Job: a seat for a removable hatch in the curved top of a drone's nose. It is fixed under a 1 mm body shell, round an opening 106 wide (x = ±53) from y = -490 to -340 with R10 corners. Here y is measured from the wing's trailing edge, aft positive, and z from the body's seam.

The hatch is 1 mm thick and lies flush with the shell. Two M3 thumb screws hold it on the centreline, at y = -483.5 and -346.5. Round each screw the hatch has a 9 mm boss that comes down to z = 52 at the front and 61 at the rear.

Equipment goes in through this opening; the widest piece is a tray of 92 x 38. Suction at 30 m/s pulls the hatch with about 9 N. The hatch is opened often in the field, from -10 to 40 °C. We need 100 a year.

The ledge has to follow a double-curved skin and hold two threads, at 100 a year. I print it in PA12 and glue it under the shell.

It is 1.6 mm thick. All round, 5 mm lies under the shell for the bond. At the sides another 5 mm reaches inward to carry the hatch, which leaves 96 mm clear for the 92 mm tray. The ends reach in by 13 mm, since the screws need the room there and the opening is still 124 mm long.

Under each screw is a 12 mm boss with a 9.8 mm socket on top, so the hatch's 9 mm boss drops in with 0.4 mm all round. The socket's floor is the seat, at z = 52 and 61. Below it a brass M3 insert takes the wear of frequent opening; a thread in nylon would not last. The suction leaves less than 5 N per screw.

CAD program (CadQuery, mm):

```python
"""Nose hatch frame."""

import math
import cadquery as cq

SHELL = 1.0
BOND = 0.15
LINING = SHELL + BOND
FULLNESS, DRAFT = 0.66, 2  # of the fuselage's section, where 0.55 is an ellipse; its lean at the seam
FUSELAGE = [  # y, half width, belly, back
    (-594, 4, -5.5, 2), (-592.5, 12, -11, 6.5), (-588, 23, -18, 14), (-578, 35, -26, 24), (-558, 48, -36, 36), (-518, 61, -48, 50), (-466, 70, -56, 59),
    (-390, 77, -60, 65), (-304, 80, -60, 66), (-228, 80, -59, 63), (-153, 75, -54, 55), (-90, 64, -43, 42), (-10, 41, -20, 21)]
NOSE_HATCH = (-490, -340, 53, 52, 61)
HATCH_CORNER, LAND, LEDGE, LEDGE_T = 10, 13, 5, 1.6  # a hatch's frame: its width at the ends and at the sides, and its thickness
WIDE_GAP = 0.6
FIT = 0.2  # with WIDE_GAP, the play of the hatch's boss in its socket, on the diameter
INSERT_L = {2: 3, 2.5: 4, 3: 4, 4: 6}


def slopes(rows):
    """How fast each of a row's sizes changes with its first one."""
    return [[(v - u) / (b[0] - a[0]) for u, v in zip(a, b)] for a, b in zip([rows[0], *rows], [*rows[1:], rows[-1]])]


def half_section(corners):
    """Two cubic curves that meet smoothly, halfway between the middle corners."""
    a, b, c, d, e, f = [cq.Vector(*corner) for corner in corners]
    crown = (c + d) * 0.5
    return [cq.Edge.makeBezier([a, b, c, crown]), cq.Edge.makeBezier([crown, d, e, f])]


def fuselage(wall=0):
    wires = []
    for (y, half, belly, back), rates in zip(FUSELAGE, slopes(FUSELAGE)):
        lean = math.atan((rates[1] + rates[3]) / 2)
        y, inset = y + wall * math.sin(lean), wall * math.cos(lean)
        edges = []
        for side, high in ((1, back - inset), (-1, belly + inset)):
            wide = side * (half - inset)
            shoulder = wide - FULLNESS * high * math.tan(math.radians(DRAFT))
            corners = [(wide, 0), (shoulder, FULLNESS * high), (FULLNESS * wide, high), (-FULLNESS * wide, high), (-shoulder, FULLNESS * high), (-wide, 0)]
            edges += half_section([(x, y, z) for x, z in corners])
        wires.append(cq.Wire.assembleEdges(edges))
    return cq.Workplane(obj=cq.Solid.makeLoft(wires))


def raised(seats, by):
    return [(x, y, z + by) for x, y, z in seats]


def pins(seats, d, depth):
    """Round bosses or flat-bottomed holes, from each seat inward."""
    return cq.Workplane("XY").pushPoints(raised(seats, -depth)).cylinder(depth, d / 2, centered=(True, True, False))


def insert_holes(seats, thread):
    return pins(seats, thread + 1, INSERT_L[thread] + 1)


def hatch_seats(hatch):
    return [(0, y, z) for y, z in zip((hatch[0] + LAND / 2, hatch[1] - LAND / 2), hatch[3:])]


def hatch_block(hatch, sides=0.0, ends=None):
    """A hatch's outline from above, grown at its sides and ends, as a tall block."""
    return (
        cq.Workplane("XY")
        .center(0, (hatch[0] + hatch[1]) / 2)
        .rect(2 * (hatch[2] + sides), hatch[1] - hatch[0] + 2 * (ends or sides))
        .extrude(99)
        .edges("|Z")
        .fillet(HATCH_CORNER + sides)
    )


hatch = NOSE_HATCH
seats = hatch_seats(hatch)

room = fuselage(LINING + LEDGE_T).cut(pins(raised(seats, 14), LAND - 1, 20), clean=False)
frame = (
    hatch_block(hatch, LEDGE)
    .cut(hatch_block(hatch, -LEDGE, -LAND))
    .intersect(fuselage(LINING))
    .cut(room)
    .cut(pins(raised(seats, 14), 9 + WIDE_GAP + FIT, 14))
    .cut(insert_holes(seats, 3))
)

result = frame
```
